A truck's sheet-metal shell has a removable band across its front, held at each front corner. This part holds the left end, as seen from in front.

Datum: the upright crease where the side's outer face meets the corner face, at the height of the band's screws. The corner face runs off at 45°.

- The band's inner face is parallel to the corner face, 7.5 mm behind it.
- Two M5 screws come in from outside, 35 and 67 mm from the crease along the corner.
- The side panel is 1.5 mm sheet. Its outside is painted and must show no fixings.
- On removal the band first drops 12 mm, to 22 mm below the screws; the fixing must stay lower. The panel's folded edge begins 62 mm below them.
- The band weighs about 3 kg and hangs on two such corners.
- No access from behind once the shell is on; 150 a year.

The fixing and the screws sit at different heights, so the bracket has to climb. I laser-cut it from 2 mm DC01 and bend it once, by 45°, at the corner.

Its foot lies inside the side panel, 50 mm long and 30 high, from 26 to 56 mm below the screws. That is under the dropped band and above the panel's folded edge. Spot welds hold it and leave the outside free of screw heads.

From the bend, the flange runs behind the band and rises to 12 mm above the screw line. Its lower edge is cut away at 45°, since nothing is fastened there, which leaves 24 mm of height at the free end.

Nobody can hold a nut behind the closed shell, so the two 6.4 mm holes take pressed-in M5 clinch nuts. A thread in 2 mm sheet would have little more than two turns and wouldn't stand repeated service.

The part in CadQuery (millimetres):

```python
"""Band bracket left. Its foot is spot-welded inside the side panel, below the band's way out.
Drawn where it stands on the truck: the brief's datum is at x = -322, y = 410, z = 1231. Z is up,
the truck's front faces -X, and the far side is +Y."""

import math
import cadquery as cq

CLINCH = {5: (6.4, 8.7, 2), 6: (8.75, 11, 4)}  # self-clinching nuts: hole, body, height
FRONT_X = -417
SIDE_Y = 410
CORNER = 95
FRONT_Y, CORNER_X = SIDE_Y - CORNER, FRONT_X + CORNER
SKIN_T = 1.5
BAND_SINK = 6
BAND_SCREW_U, BAND_SCREW_Z, BAND_FOOT, BAND_FOOT_Z = (0, 32), 1231, 50, (1175, 1205)  # screws: from the corner's middle toward the side, and height; foot: length, and heights of its edges
TAB_SHEET = 2
TAB_END = 12

sink, y, (low, high), top = BAND_SINK + SKIN_T, SIDE_Y - SKIN_T, BAND_FOOT_Z, BAND_SCREW_Z + TAB_END
x, inner, outer = CORNER_X + sink * math.sqrt(2) - SKIN_T, BAND_SCREW_U[0] - TAB_END, BAND_SCREW_U[1] + TAB_END

# The bend turns 45 degrees, with an inside radius of one sheet thickness
bend_r = 2 * TAB_SHEET
setback = bend_r * math.tan(math.radians(45 / 2))
fold_u = (x - FRONT_X - CORNER / 2) * math.sqrt(2) - sink  # the sharp fold, from the corner's middle


def on_bend(r, angle):
    """A point in plan at radius r about the bend's axis."""
    a = math.radians(angle)
    return x + setback + r * math.cos(a), y - bend_r + r * math.sin(a)


# Foot and bend, drawn in plan
foot = (
    cq.Workplane("XY", origin=(0, 0, low))
    .moveTo(x + BAND_FOOT, y)
    .lineTo(*on_bend(bend_r, 90))
    .threePointArc(on_bend(bend_r, 112.5), on_bend(bend_r, 135))
    .lineTo(*on_bend(TAB_SHEET, 135))
    .threePointArc(on_bend(TAB_SHEET, 112.5), on_bend(TAB_SHEET, 90))
    .lineTo(x + BAND_FOOT, y - TAB_SHEET)
    .close()
    .extrude(high - low)
)

# The middle of the body's corner chamfer, facing outward, with v up; -u runs toward the side
corner_plane = cq.Plane(
    origin=(FRONT_X + CORNER / 2, FRONT_Y + CORNER / 2, 0), xDir=(-1, -1, 0), normal=(-1, 1, 0)
)
flange = (
    cq.Workplane(corner_plane)
    .workplane(offset=-sink)
    .polyline([(-u, z) for u, z in (
        (fold_u - setback, low), (fold_u - setback, high), (outer, high), (outer, top),
        (inner, top), (inner, BAND_SCREW_Z - TAB_END), (BAND_SCREW_U[1], low))])
    .close()
    .pushPoints([(-u, BAND_SCREW_Z) for u in BAND_SCREW_U])
    .circle(CLINCH[5][0] / 2)
    .extrude(-TAB_SHEET)
)

result = foot.union(flange)
```
